An air filter lies flat over a wafer chamber. It needs a tub to rest in; with the fan hood above, the tub also forms the pressure space, so all air must pass the filter.

Datum: x from the rear top rail's inner face, y from the middle, z from the floor.

- The front rail's face is at x 572, the end rails' at y ±748. All rails run from z 1,625 to 1,665, where the hood begins.
- Front and rear rails have M4 threads at z 1,645, y ±680, for the tub, and at z 1,637, y 0 and ±440, for clamps that sit inside it.
- The filter is 545 × 1,470 × 66 and weighs 7.5 kg. Its top must lie at z 1,606, on a gasket 13 wide and 3.5 thick when squeezed.
- Eight clamp screws along the long sides press it down with 250 N each.
- The robot passes below z 1,520.

40 a year.

The tub is a folded pan of 1.5 mm 5052 aluminium, cut by laser with all its holes. The metal does not rust, so I leave it bare, and no paint can flake over the wafers.

Filter and gasket put the floor's underside at z 1,535, 15 mm above the robot's limit. The walls rise to 1,664, 1 mm below the hood, which leaves room for a bead of sealant round the rim. The four corners are left open by 3 mm so that the folds do not collide, and the same sealant closes them.

The floor opening is 515 × 1,440. It laps the filter's rim by 15 all round, enough for the gasket. The clamps put about 0.7 N on each millimetre of the long ledges, 19 mm from the wall. That bends them at 35 MPa, and drawing the walls out to the rails adds about 15; the sheet yields at 160. What ledges and walls give is taken up at the clamp screws.

Ten 4.5 mm holes match the rails: four hang the tub, and six pass the clamps' screws.

The tub is 570 wide, 1 mm less on each side than the gap between the front and rear rails. At the full 572 it would have no play, and with paint on the rails its floor would jam when it is lowered between them. The screws draw the thin walls out to the rails. All ten go in before the sealant, so that it sets with the walls in place; the clamps' six come out again when the clamps are fitted.

The model, in build123d:

```python
"""Filter tub. It hangs in the top frame; with the hood it is the plenum.

Here x = 0 lies 618 in front of the rear top rail's inner face, so that face is at x = -618; y and z are the brief's.
"""

from build123d import *

TUBE = 40
END = 788  # the frame's end faces
LONG_Y = (-END + TUBE, END - TUBE)
REAR_X = (-658, -618)
PORTAL_X = (-106, -6)
WALL = PORTAL_X[1]
WALL_RAIL_X = (WALL - TUBE, WALL)
TOP_Z = (1625, 1665)
SHEET = 1.5
BEND = 1.5
ROOF = TOP_Z[1]
TUB_PLAY = 1  # on each side, to lower the tub between the painted rails; the screws draw its walls out
TUB_X = (REAR_X[1] + TUB_PLAY, WALL_RAIL_X[0] - TUB_PLAY)
TUB_FLOOR = 1535
FILTER = (545, 1470, 66)
CLAMP_SHEET = 3
ADD, CUT = Mode.ADD, Mode.SUBTRACT
ON_BASE, FROM_TOP = (Align.CENTER, Align.CENTER, Align.MIN), (Align.CENTER, Align.CENTER, Align.MAX)
WAYS = {"+X": (1, 0, 0), "-X": (-1, 0, 0), "+Y": (0, 1, 0), "-Y": (0, -1, 0), "+Z": (0, 0, 1), "-Z": (0, 0, -1)}


def mid(span):
    return (span[0] + span[1]) / 2


def size(span):
    return span[1] - span[0]


def about(middle, length):
    return middle - length / 2, middle + length / 2


def grown(span, by):
    return span[0] - by, span[1] + by


def grid(us, vs):
    return [(u, v) for u in us for v in vs]


def row(middle, pitch, count):
    return [middle + pitch * (k - (count - 1) / 2) for k in range(count)]


def across(axis, level):
    """The sketch plane square to an axis. Its two coordinates are y, z for X; x, z for Y; x, y for Z."""
    return {"X": Plane.YZ.offset(level), "Y": Plane.XZ.offset(-level), "Z": Plane.XY.offset(level)}[axis]


def seat(point, way="+Z", along=None):
    """A place whose z points the given way, and whose x lies along the other."""
    return Plane(point, WAYS[along or ("+Y" if way[1] == "X" else "+X")], WAYS[way]).location


def outline(corners):
    """A closed sketch through corners (u, v) or (u, v, radius)."""
    with BuildSketch(mode=Mode.PRIVATE) as sketch:
        Polygon(*[c[:2] for c in corners], align=None)
        for u, v, radius in (c for c in corners if len(c) == 3 and c[2]):
            fillet(sketch.vertices().sort_by_distance((u, v, 0))[0], radius)
    return sketch.sketch


def push(sketch, axis, span, mode=ADD):
    """Extrudes a flat sketch along an axis, over the span."""
    extrude(across(axis, span[0]) * sketch, amount=size(span), dir=WAYS["+" + axis], mode=mode)


def prism(axis, span, corners, mode=ADD):
    push(outline(corners), axis, span, mode)


def slab(axis, span, us, vs, corner=0, mode=ADD, at=((0, 0),)):
    """A rectangle with round corners, or a pattern of them, extruded along the axis."""
    with BuildSketch(mode=Mode.PRIVATE) as sketch:
        with Locations(*[(mid(us) + u, mid(vs) + v) for u, v in at]):
            RectangleRounded(size(us), size(vs), corner) if corner else Rectangle(size(us), size(vs))
    push(sketch.sketch, axis, span, mode)


def folded(axis, span, path, thick=SHEET, bend=BEND):
    """Bent sheet: one face follows the path and the metal lies to its left. A third number is that bend's inside radius."""
    points = [Vector(*p[:2]) for p in path]
    runs = [(b - a).normalized() for a, b in zip(points, points[1:])]
    right, left = [], []
    for k, point in enumerate(points):
        before, after = runs[max(k - 1, 0)], runs[min(k, len(runs) - 1)]
        beside = point + Vector(-before.Y - after.Y, before.X + after.X) * (thick / (1 + before.dot(after)))
        inside, turn = path[k][2] if len(path[k]) == 3 else bend, before.cross(after).Z
        radii = (0, 0) if abs(turn) < 1e-6 else (inside + thick, inside) if turn > 0 else (inside, inside + thick)
        right.append((point.X, point.Y, radii[0]))
        left.append((beside.X, beside.Y, radii[1]))
    prism(axis, span, right + left[::-1])


CLEARANCE = {2: 2.4, 2.5: 2.9, 3: 3.4, 4: 4.5, 5: 5.5, 6: 6.6, 8: 9}
HEADS = {  # across, high, key
    "Cap": {2: (3.8, 2, 1.5), 2.5: (4.5, 2.5, 2), 3: (5.5, 3, 2.5), 4: (7, 4, 3), 5: (8.5, 5, 4), 6: (10, 6, 5), 8: (13, 8, 6)},
    "Button": {3: (5.7, 1.65, 2), 4: (7.6, 2.2, 2.5), 5: (9.5, 2.75, 3), 6: (10.5, 3.3, 4), 8: (14, 4.4, 5)},
    "Countersunk": {3: (6.72, 1.86, 2), 4: (8.96, 2.48, 2.5), 5: (11.2, 3.1, 3), 6: (13.44, 3.72, 4)},
    "Set": {3: (3, 0, 1.5), 4: (4, 0, 2), 5: (5, 0, 2.5)},
}


class Screws:
    """A pattern of like screws. grip: what they pass before their thread; sunk: the counterbore; nuts: the sheet that carries clinch nuts."""
    def __init__(self, head, d, length, grip, sunk, nuts, places):
        self.head, self.d, self.length, self.grip, self.sunk, self.nuts, self.places = head, d, length, grip, sunk, nuts, places

    def _replace(self, places):
        return Screws(self.head, self.d, self.length, self.grip, self.sunk, self.nuts, places)

    def at(self, *frames):
        return self._replace(places=tuple(frame * place for frame in frames for place in self.places))

    def far(self):
        """The same pattern at the other end of the machine."""
        planes = [Plane(place) for place in self.places]
        return self._replace(places=tuple(Plane((p.origin.X, -p.origin.Y, p.origin.Z), z_dir=(p.z_dir.X, -p.z_dir.Y, p.z_dir.Z)).location for p in planes))


def screws(head, d, length, way, level, spots, grip, sunk=0, nuts=0):
    """Screws whose heads look the given way and bear at that level."""
    return Screws(head, d, length, grip, sunk, nuts, tuple(seat(across(way[1], level).from_local_coords(spot), way) for spot in spots))


def clear(*patterns):
    """Clearance holes, with their counterbores and countersinks."""
    for s in patterns:
        wide, high, _ = HEADS[s.head][s.d]
        with Locations(*s.places):
            Cylinder(CLEARANCE[s.d] / 2, s.length, align=FROM_TOP, mode=CUT)
            if s.sunk:
                Cylinder((wide + (1 if s.d > 3 else 0.5)) / 2, s.sunk, align=ON_BASE, mode=CUT)
            if s.head == "Countersunk":
                Cone(s.d / 2, wide / 2, high, align=FROM_TOP, mode=CUT)


HERE = Location()
TUB_SIDES = [HERE, Pos(2 * mid(TUB_X), 0, 0) * Rot(0, 0, 180)]
TUB_SCREWS = screws("Button", 4, 8, "+X", TUB_X[0] + SHEET, grid(about(0, 1360), [mid(TOP_Z)]), SHEET)
FILTER_CLAMP_SCREWS = screws("Button", 4, 10, "+X", TUB_X[0] + SHEET + CLAMP_SHEET, grid(row(0, 440, 3), [TOP_Z[0] + 12]), SHEET + CLAMP_SHEET)

(rear, front), (near, far), relief = TUB_X, grown(LONG_Y, -0.5), SHEET + BEND
with BuildPart() as piece:
    folded("Y", (near + relief, far - relief), [(rear, ROOF - 1), (rear, TUB_FLOOR), (front, TUB_FLOOR), (front, ROOF - 1)])
    folded("X", grown(TUB_X, -relief), [(near, ROOF - 1), (near, TUB_FLOOR), (far, TUB_FLOOR), (far, ROOF - 1)])
    slab("Z", (TUB_FLOOR, TUB_FLOOR + SHEET), about(mid(TUB_X), FILTER[0] - 30), about(0, FILTER[1] - 30), 4, CUT)
    clear(TUB_SCREWS.at(*TUB_SIDES), FILTER_CLAMP_SCREWS.at(*TUB_SIDES))

result = piece.part
```
